Carrier for the face of a dashboard robot: it holds lens, display and circuit board in line. Datum: body's centre line and underside, z up, face toward -y.

- Case front: flat wall from y = -13.3 to -14.5 with a bowed-square opening, 29.3 x 27.3, centred at z = 16.4. The face should stand out of it, within 21.5 of the centre line, because a helmet slides past.
- Lens: bowed square 25.2 x 24.2, back at y = -15.7, with a moulding scar on its back at z = 6.9.
- Display glass: 26.7 x 19.3 x 1.4, top at z = 23.9, lit area 21.7 x 10.9 at z = 16.4. Its 15.5 wide flex leaves below. Foam squeezed to 0.35 lies on both faces.
- Board: front at y = -10.2, 1.0 thick; 1.7 x 6 screws at x = ±8.3, z = 26.3; 1.7 holes at x = -6.5 and 11.5, z = 30.6.
- Hooks, 3.6 wide, pass the board's side edges at z = 17.4 and reach y = -11.9; their barbs come in to x = ±13.6.
- -20 to 70 °C. 50,000 a year.

One injection moulding in ABS carries all three, so the picture, the lens and the case opening line up without adjustment. ABS takes thread-forming screws and stands 70 °C at these small loads. All features draw fore and aft.

The nose passes the case wall with 0.15 mm round it and ends at y = -16.6. It narrows toward the front, which keeps its corners clear of the helmet. A recess 0.9 mm deep takes the lens with 0.1 mm play, and a dimple in its floor clears the scar.

Behind, the display pocket is 2.1 mm deep: 1.4 of glass and twice 0.35 of foam. It is open below for the flex. The window between pocket and lens is 22.6 x 12 mm at the display and flares forward, so all pixels stay in view up to about 9° off axis.

Two 1.4 mm pins, at unequal distances from the middle, let the board fit one way only. Notches at the sides clear the hooks. Pockets above and below the window thin the wall behind the middle of the lens to 1.2 mm. Beside them it stays 3.4 mm thick below and 5.5 mm round the screw holes, so the lens's seat can sink toward its corners. Before the mould is made, the lower pocket should grow from 12.6 to 18 mm wide; the upper corners stay thick for the screws, and some sinking must be expected there.

The model, in build123d:

```python
"""Bezel."""

import functools
import math
from build123d import *

DRAFT = 0.6
WALL = 1.2
CHAMFER = 0.4  # lead-in of seats and pockets
SMALL_CHAMFER = 0.3  # on pins, pilots and thin edges
FACE_Z = 16.4  # middle of lens and lit area
PILOT_D = 1.45
BOARD_SCREWS = [(-8.3, 26.3), (8.3, 26.3)]
BOARD_PINS, BOARD_PIN_D = [(-6.5, 30.6), (11.5, 30.6)], 1.4  # unequal, so that the board fits one way only
FULLNESS = 3.4
LENS_W = 25.2
LENS_H = 24.2
LENS_Y = -15.7
LENS_PLAY = 0.1
NOSE_ROWS = [(-13, 14.5, 13.5), (-13.9, 14.47, 13.48), (-14.8, 14.35, 13.4), (-15.7, 13.95, 13.15), (-16.6, 13.15, 12.65)]  # y, half width, half height
FRAME_W, FRAME_ZS, FRAME_R = 29.2, (2.2, 33), 4
FRAME_Y, POCKET_Y = -13.2, -12.3
CORING_W, CORING_ZS = 12.6, ((5, 8.7), (25.4, 28.4))
LENS_GATE_Z, DIMPLE_D, DIMPLE_H = 6.9, 2.6, 0.5  # room for the scar of the lens's gate
SIGHT_W, SIGHT_H = 22.6, 12  # round the lit area of 21.7 x 10.9
GLASS_W, GLASS_H, GLASS_T, GLASS_PLAY = 26.7, 19.3, 1.4, 0.15
GLASS_TOP = FACE_Z + 7.5
FLEX_W = 15.5
FOAM_SQUEEZED = 0.35
GLASS_Y = POCKET_Y + FOAM_SQUEEZED
BOARD_T = 1.0
MAIN_Y = GLASS_Y + GLASS_T + FOAM_SQUEEZED
HOOK_Z = 17.4
HOOK_W = 3.6


def forward(y):
    """Sketch plane across the body at y; it extrudes toward the face."""
    return Plane((0, y, 0), x_dir=(1, 0, 0), z_dir=(0, -1, 0))


def rearward(y):
    """Sketch plane across the body at y; it extrudes toward the back."""
    return Plane((0, y, 0), x_dir=(-1, 0, 0), z_dir=(0, 1, 0))


def span(xs, ys, radius=0):
    """A rectangle between two x and two y."""
    wide, high = abs(xs[1] - xs[0]), abs(ys[1] - ys[0])
    with BuildSketch() as sketch:
        with Locations((sum(xs) / 2, sum(ys) / 2)):
            RectangleRounded(wide, high, radius) if radius else Rectangle(wide, high)
    return sketch.sketch


def about(middle, size):
    return middle - size / 2, middle + size / 2


def squircle(a, b, fullness, y=0):
    """A rounded square with bowed sides, of half sizes a and b."""
    turns = [math.radians(t) for t in range(0, 360, 10)]
    reach = [(abs(math.cos(t)) ** fullness + abs(math.sin(t)) ** fullness) ** (-1 / fullness) for t in turns]
    points = [(-a * r * math.sin(t), y + b * r * math.cos(t)) for r, t in zip(reach, turns)]
    edge = Edge.make_spline(points, periodic=True, parameters=list(range(len(points) + 1)))
    return Face(Wire([edge]))


def lead_in(plane, outline, size=CHAMFER):
    """What a chamfer takes from the mouth of a hole of that outline, which starts on the plane and runs along its normal."""
    with BuildPart() as funnel:
        with BuildSketch(plane.offset(size)):
            add(outline)
        extrude(amount=-size, taper=-45)
    return funnel.part


def discs(diameter, places):
    with BuildSketch() as sketch:
        with Locations(*places):
            Circle(diameter / 2)
    return sketch.sketch


def pilots(y, length, places):
    """Holes for thread-forming screws, from y forward, with their lead-in."""
    with BuildPart() as holes:
        with BuildSketch(forward(y - SMALL_CHAMFER)):
            add(discs(PILOT_D, places))
        extrude(amount=length - SMALL_CHAMFER, taper=DRAFT)
        add(lead_in(forward(y), discs(PILOT_D, places), SMALL_CHAMFER))
    return holes.part


@functools.cache
def nose():
    with BuildPart() as solid:
        loft([forward(y) * squircle(a, b, FULLNESS, FACE_Z) for y, a, b in NOSE_ROWS])
    return solid.part


def bezel_coring():
    """Pockets that thin the wall behind the middle of the lens, and the pilots of the board's screws."""
    with BuildPart() as pockets:
        with BuildSketch(forward(POCKET_Y)):
            for zs in CORING_ZS:
                add(span(about(0, CORING_W), zs, 1))
        extrude(amount=POCKET_Y - LENS_Y - WALL, taper=1)
        add(pilots(MAIN_Y, MAIN_Y - LENS_Y, BOARD_SCREWS))
    return pockets.part


glass_zs = (GLASS_TOP - GLASS_H - GLASS_PLAY, GLASS_TOP + GLASS_PLAY + 0.1)
pocket_xs = about(0, GLASS_W + 2 * GLASS_PLAY)
with BuildPart() as bezel:
    with BuildSketch(rearward(FRAME_Y)) as frame:
        add(span(about(0, FRAME_W), FRAME_ZS))
        fillet(frame.vertices().group_by(Axis.Y)[-1], FRAME_R)
        fillet(frame.vertices().group_by(Axis.Y)[0], 1)
    extrude(amount=MAIN_Y - FRAME_Y)
    add(nose())
    with BuildSketch(forward(LENS_Y)):
        add(squircle(LENS_W / 2 + LENS_PLAY, LENS_H / 2 + LENS_PLAY, FULLNESS, FACE_Z))
    extrude(amount=2, mode=Mode.SUBTRACT)
    with BuildSketch(rearward(LENS_Y)):
        with Locations((0, LENS_GATE_Z)):
            Circle(DIMPLE_D / 2)
    extrude(amount=DIMPLE_H, taper=10, mode=Mode.SUBTRACT)
    with BuildSketch(rearward(POCKET_Y)):  # display pocket, open below for the flex
        add(span(pocket_xs, glass_zs))
        add(span(about(0, FLEX_W + 2), (0, FACE_Z)))
        add(span(about(0, CORING_W), CORING_ZS[1], 1))
    extrude(amount=3, mode=Mode.SUBTRACT)
    add(lead_in(forward(MAIN_Y), span(pocket_xs, glass_zs)), mode=Mode.SUBTRACT)
    add(bezel_coring(), mode=Mode.SUBTRACT)
    with BuildSketch(forward(POCKET_Y)):
        add(span(about(0, SIGHT_W), about(FACE_Z, SIGHT_H), 0.8))
    extrude(amount=POCKET_Y - LENS_Y, taper=-3, mode=Mode.SUBTRACT)
    with BuildSketch(forward(MAIN_Y)):  # room for the hooks
        with Locations((-FRAME_W / 2, HOOK_Z), (FRAME_W / 2, HOOK_Z)):
            Rectangle(4, HOOK_W + 0.6)
    extrude(amount=MAIN_Y - POCKET_Y, mode=Mode.SUBTRACT)
    with BuildSketch(forward(MAIN_Y)):
        with Locations(*BOARD_PINS):
            Circle(BOARD_PIN_D / 2)
    extrude(amount=-BOARD_T - 0.5)
    chamfer(bezel.edges().group_by(Axis.Y)[-1], SMALL_CHAMFER)

result = bezel.part
```
